A pipe crawler keeps its electronics in an open-topped tub, filled with air at 0.5 bar and often under water. This part shuts the tub and carries the camera lift. Datum: the middle of the rim's flat face, x forward, mm.

- Rim: 266 × 120, corner radius 7.5. M4 threads at x ±24, ±72, ±125.5, y ±52.5.
- Opening: x −125 to 129, y ±56, narrowed to ±52 beyond x ±72 and by bosses of radius 6.5 round the threads.
- Room: 4 below the rim and 7 above it.
- The lift's base takes M4 screws at x −118 and −48, y ±22. The lowering bail's lugs take them at x 36.5 and 53.5, y ±33, and pull with 100 N.
- An M16 × 1.5 cable socket comes up from inside at x −110, y 0. Its 22 mm hexagon must not turn, and its nut needs a wall of 5 or less.
- 300 a year; light.

Air pushes the lid up with about 0.05 MPa × 254 × 112 = 1,420 N, or 120 N for each of twelve countersunk M4 screws. That is easy for aluminium, so I mill it from 6061 plate and anodise it. The sealing face, its groove and the outline are cut in one set-up.

The plate is 6 mm thick. A 3 mm spigot drops between the hull's bosses with 1 mm of play and makes 9 mm where the lift and the bail are screwed on. Their M4 threads are 6.6 mm deep, and the drill's point ends about 8.4 mm down, so no hole leaks. Through 6 mm alone it would break out.

Two pockets clear of those threads leave a 3 mm skin and save about 150 g. The groove, 2 × 1.15 mm for 1.5 mm cord, follows the opening 1 mm outside it. A slot 22.2 mm wide holds the socket's hexagon and leaves a 4 mm wall for its nut.

CAD program (CadQuery, mm):

```python
"""Lid."""

from math import radians, tan
import cadquery as cq

SIDES = (-1, 1)  # right, left
GROOVE_W = 2
GROOVE_DEPTH = 1.15
AXLE_X = 105
HULL_L = 266
HULL_W = 120
HULL_R = 7.5
WALL = 4
PAD = 8
BOSS_R = 6.5
LID_T, LID_EDGE = 6, 2.5
LID_SPIGOT, LID_SKIN, LID_PLAY = 3, 3, 1
TAIL_X = -HULL_L / 2
LID_SCREWS = [(x, s * (HULL_W / 2 - HULL_R)) for x in (TAIL_X + HULL_R, -72, -24, 24, 72, -TAIL_X - HULL_R) for s in SIDES]
LID_POCKETS = [(-36, 30), (60, 118)]  # from x to x
LIFT_SOCKET_X = -110
LIFT_SOCKET_D = 16
LIFT_SOCKET_FLATS = 22
LIFT_SOCKET_WALL = 4
PLAY = 0.2
BASE_SCREWS = [(x, s * 22) for x in (-118, -48) for s in SIDES]
BAIL_PIVOT = (45, 96.5)
LUG_Y = 33
LUG_SCREWS = 17
PITCH = {1.6: 0.35, 2: 0.4, 2.5: 0.45, 3: 0.5, 4: 0.7, 6: 1}
CLEAR = {1.6: 1.8, 2: 2.4, 2.5: 2.9, 3: 3.4, 4: 4.5}
SUNK = {2: (4.48, 1.24, 1.3), 3: (6.72, 1.86, 2), 4: (8.96, 2.48, 2.5)}


def tapped(d, depth):
    """A blind tapped hole down from the origin; its core hole goes 1.5 pitches deeper and ends in the drill's point."""
    pitch = PITCH[d]
    core, drilled = d - pitch, depth + 1.5 * pitch + 0.1
    return (
        cq.Workplane("XZ")
        .polyline([
            (0, 0),
            (d / 2, 0),
            (d / 2, -depth),
            (core / 2, -depth),
            (core / 2, -drilled),
            (0, -drilled - core / 2 * tan(radians(20))),
        ])
        .close()
        .revolve(360, (0, 0), (0, 1))
        .val()
    )


def groove(wire, depth):
    """The band of a seal groove that runs 1 outside a sealed room."""
    outer = wire.offset2D(1 + GROOVE_W)[0]
    inner = wire.offset2D(1)[0]
    return cq.Workplane(obj=cq.Solid.extrudeLinear(outer, [inner], cq.Vector(0, 0, depth)))


def hull_room():
    """Plan of the room in the hull: the walls thicken at the tail and round the axles, and each lid screw has a boss."""
    sketch = (
        cq.Sketch()
        .push([((PAD - WALL) / 2, 0)])
        .rect(HULL_L - WALL - PAD, HULL_W - 2 * WALL)
        .push([(a * (AXLE_X + 1), b * HULL_W / 2) for a in SIDES for b in SIDES])
        .rect(68, 2 * PAD, mode="s")
        .push([cq.Location((x, y, 0), (0, 0, 1), 90 if y > 0 else -90) for x, y in LID_SCREWS])
        .circle(BOSS_R, mode="s")
        .reset()
        .vertices()
        .fillet(4)
        .reset()
    )
    return sketch.faces().val().outerWire()


def lug_screws():
    return [(BAIL_PIVOT[0] + a * LUG_SCREWS / 2, s * LUG_Y) for s in SIDES for a in SIDES]


def rounded_box(length, width, height, radius, origin):
    """A block with rounded upright edges, standing on its origin."""
    return (
        cq.Workplane("XY", origin=origin)
        .box(length, width, height, centered=(True, True, False))
        .edges("|Z")
        .fillet(radius)
    )


lid = rounded_box(HULL_L, HULL_W, LID_T, HULL_R, (0, 0, 0)).faces(">Z").edges().chamfer(LID_EDGE)

# a spigot between the hull's bosses
lid = lid.union(
    rounded_box(
        HULL_L - WALL - PAD - 2 * LID_PLAY,
        HULL_W - 2 * (HULL_R + BOSS_R + LID_PLAY),
        LID_SPIGOT,
        9,
        ((PAD - WALL) / 2, 0, -LID_SPIGOT),
    )
)
for start, end in LID_POCKETS:
    lid = lid.cut(
        rounded_box(end - start, 78, LID_SPIGOT + LID_T - LID_SKIN, 9, ((start + end) / 2, 0, -LID_SPIGOT))
    )
lid = lid.cut(groove(hull_room(), GROOVE_DEPTH))

# countersunk through holes for ISO 10642 screws
lid = (
    lid.faces(">Z")
    .workplane(origin=(0, 0, LID_T))
    .pushPoints(LID_SCREWS)
    .cskHole(CLEAR[4], SUNK[4][0], 90)
)

thread = tapped(4, 6.6)
for x, y in BASE_SCREWS + lug_screws():
    lid = lid.cut(cq.Workplane(obj=thread.moved(cq.Location((x, y, LID_T)))))

# holds the lift socket's hexagon against turning
lid = lid.cut(
    cq.Workplane("XY", origin=(LIFT_SOCKET_X, 0, -LID_SPIGOT))
    .slot2D(12 + LIFT_SOCKET_FLATS + PLAY, LIFT_SOCKET_FLATS + PLAY, 90)
    .extrude(LID_SPIGOT + LID_T - LIFT_SOCKET_WALL)
)
lid = lid.faces(">Z").workplane(origin=(LIFT_SOCKET_X, 0, LID_T)).hole(LIFT_SOCKET_D + PLAY)

result = lid
```
